On a fire robot's deck, the bearing of the camera head stands in a large opening. The left half of that opening needs a removable cover.

Sizes from the head's vertical axis and the deck's surface, y to the rear:
- The opening reaches x 260, and from y -212 to 188.
- A hub of 64 diameter turns on the axis. It carries a turntable of 182 diameter, whose underside is 102.5 above the deck.
- The deck has M5 threads at x 302, y -206, -54, 26, 106 and 186.
- Another cover stands ahead, at y -246.
- The cover must come off with the head in place. A mirrored part closes the right side.
- It is hosed down and sees flame. The bearing, and the hull's lid under the opening, have heat-resistant seals of their own. 40 a year.

The turntable is wider than its hub, so a one-piece cover that fits closely round the hub could never lift off past it. Split on the middle, each half slides in from its side, with a 6 gap between them.

It is folded from 1.5 mm stainless 304: a flat top, a sloping flank, sloping ends, a narrow triangular facet at the front corner, and lips on the deck. Laser and press brake make all of it without tooling; the seams between top and ends are welded.

The top's outer face is 100 above the deck, 2.5 under the turntable, which shades the hub hole from rain. That hole has a radius of 37, leaving 5 round the hub. The foot stands at x 283, well outside the opening, and a 32 lip carries five 5.5 holes over the deck's threads. The flank has five slots, 62 x 6.

The part in CadQuery (millimetres):

```python
"""Left turret: the left half of the cover. In this program the head's axis stands at x 0, y 176, and the deck's surface at z 757.5."""

import math
from itertools import combinations

import cadquery as cq

CLEAR = {3: 3.4, 4: 4.5, 5: 5.5, 6: 6.6, 8: 9, 10: 11, 12: 13.5, 16: 17.5}
BEND_R, ROOT_GAP = {1: 1.5, 1.5: 2, 3: 4, 4: 6, 5: 6}, 0.3  # inside radius by sheet thickness
HUB_D = 64
SKIN_T = 1.5
DECK_Z = 756
TURRET_Z, TURRET_TOP, TURRET_FOOT, TURRET_GAP, TURRET_LIP = 856, (134, 15, 293), (283, -60, 388), 3, 32
TURRET_FACET = (272, 100)  # at each front corner: its foot's x in front, and the y where it runs out
TURRET_SCREWS = [(302, y) for y in (-30, 122, 202, 282, 362)]
VENTS, VENT_Y, VENT_L, VENT_W, VENT_FROM, VENT_STEP = 5, 178, 62, 6, 94, 15
HEAD_Y = 176


def facet(corners, inside):
    """The normal of a facet, looking away from a point inside."""
    a, b, c = (cq.Vector(p) for p in corners[:3])
    normal = (b - a).cross(c - a).normalized()
    return normal if normal.dot(a - cq.Vector(inside)) > 0 else -normal


def fold(facets, t, inside):
    """A folded sheet, t thick outside the facets; each is bent from the first one that shares an edge with it."""
    normals = [facet(f, inside) for f in facets]
    rims = [[cq.Vector(p) for p in f] for f in facets]
    bends = []

    def trim(k, origin, way):
        kept = []
        for p, q in zip(rims[k], rims[k][1:] + rims[k][:1]):
            u, v = (p - origin).dot(way), (q - origin).dot(way)
            if u > 0:
                kept.append(p)
            if u * v < 0:
                kept.append(p + (q - p) * (u / (u - v)))
        rims[k] = kept

    def inward(k, a, b):
        way = normals[k].cross(b - a).normalized()
        middle = sum((cq.Vector(p) for p in facets[k]), cq.Vector()) * (1 / len(facets[k]))
        return way if way.dot(middle - a) > 0 else -way

    for k in range(1, len(facets)):
        j = next(j for j in range(k) if len(set(facets[j]) & set(facets[k])) == 2)
        a, b = (cq.Vector(p) for p in facets[k] if p in facets[j])
        along, ways = (b - a).normalized(), [inward(i, a, b) for i in (j, k)]
        angle, outward = normals[j].getAngle(normals[k]), ways[1].dot(normals[j]) < 0
        radius = BEND_R[t] + (0 if outward else t)
        back = radius * math.tan(angle / 2)
        for i, way in zip((j, k), ways):
            trim(i, a + way * back, way)
        bends.append((j, k, a, along, ways, back, angle, -radius if outward else radius))

    for j, k in combinations(range(len(facets)), 2):  # flanges that meet at a corner leave a root gap for the weld
        shared = set(facets[j]) & set(facets[k])
        if len(shared) == 2 and (j, k) not in [bend[:2] for bend in bends]:
            a, b = (cq.Vector(p) for p in shared)
            for i in (j, k):
                way = inward(i, a, b)
                trim(i, a + way * ROOT_GAP, way)

    pieces = [
        cq.Solid.extrudeLinear(cq.Wire.makePolygon(rim, close=True), [], normal * t)
        for normal, rim in zip(normals, rims)
    ]
    for j, k, a, along, ways, back, angle, radius in bends:
        spans = [
            sorted((p - a).dot(along) for p in rims[i] if abs((p - a).dot(way) - back) < 1e-6)
            for i, way in zip((j, k), ways)
        ]
        start, normal = a + ways[0] * back, normals[j]
        p = start + along * (max(s[0] for s in spans) + t)
        q = start + along * (min(s[-1] for s in spans) - t)
        section = cq.Wire.makePolygon([p, q, q + normal * t, p + normal * t], close=True)
        centre = start + normal * radius
        axis = normal.cross(normals[k]).normalized()
        pieces.append(cq.Solid.revolve(section, [], math.degrees(angle), centre, centre + axis))

    sheet = cq.Workplane(obj=pieces[0])
    for piece in pieces[1:]:
        sheet = sheet.union(cq.Workplane(obj=piece))
    return sheet


DECK_TOP = DECK_Z + SKIN_T


def middle(p):
    return (TURRET_GAP, p[1], p[2])


def lip(p, y=0):
    return (TURRET_FOOT[0] + TURRET_LIP, p[1] + y, p[2])


def make_left_turret():
    (x, front, rear), (wide, foot_front, foot_rear) = TURRET_TOP, TURRET_FOOT
    inside = (0, HEAD_Y, 600)
    top = [(x, front, TURRET_Z), (x, rear, TURRET_Z)]
    foot = [(TURRET_FACET[0], foot_front, DECK_TOP), (wide, foot_rear, DECK_TOP)]
    run_out = (wide, TURRET_FACET[1], DECK_TOP)
    slope = [top[0], top[1], foot[1], run_out]
    lips = [[foot[0], run_out, lip(run_out, -3), lip(foot[0])], [run_out, foot[1], lip(foot[1]), lip(run_out, 3)]]
    ends = [[a, b, middle(b), middle(a)] for a, b in zip(top, foot)]
    part = fold(
        [slope, [top[0], run_out, foot[0]], [*top, middle(top[1]), middle(top[0])], *lips, *ends],
        SKIN_T,
        inside,
    )

    hub = cq.Workplane("XY", origin=(0, HEAD_Y, TURRET_Z)).circle((HUB_D + 10) / 2).extrude(10, both=True)
    screws = (
        cq.Workplane("XY", origin=(0, 0, DECK_TOP))
        .pushPoints(TURRET_SCREWS)
        .circle(CLEAR[5] / 2)
        .extrude(5, both=True)
    )

    # local x runs along the slope's top edge, local y up the slope
    normal = facet(slope, inside)
    vents = (
        cq.Workplane(cq.Plane(origin=(x, VENT_Y, TURRET_Z), xDir=(0, 1, 0), normal=normal))
        .pushPoints([(0, -(VENT_FROM + k * VENT_STEP)) for k in range(VENTS)])
        .rect(VENT_L, VENT_W)
        .extrude(3, both=True)
        .edges(cq.selectors.ParallelDirSelector(normal))
        .fillet(2)
    )
    return part.cut(hub).cut(screws).cut(vents)


result = make_left_turret()
```
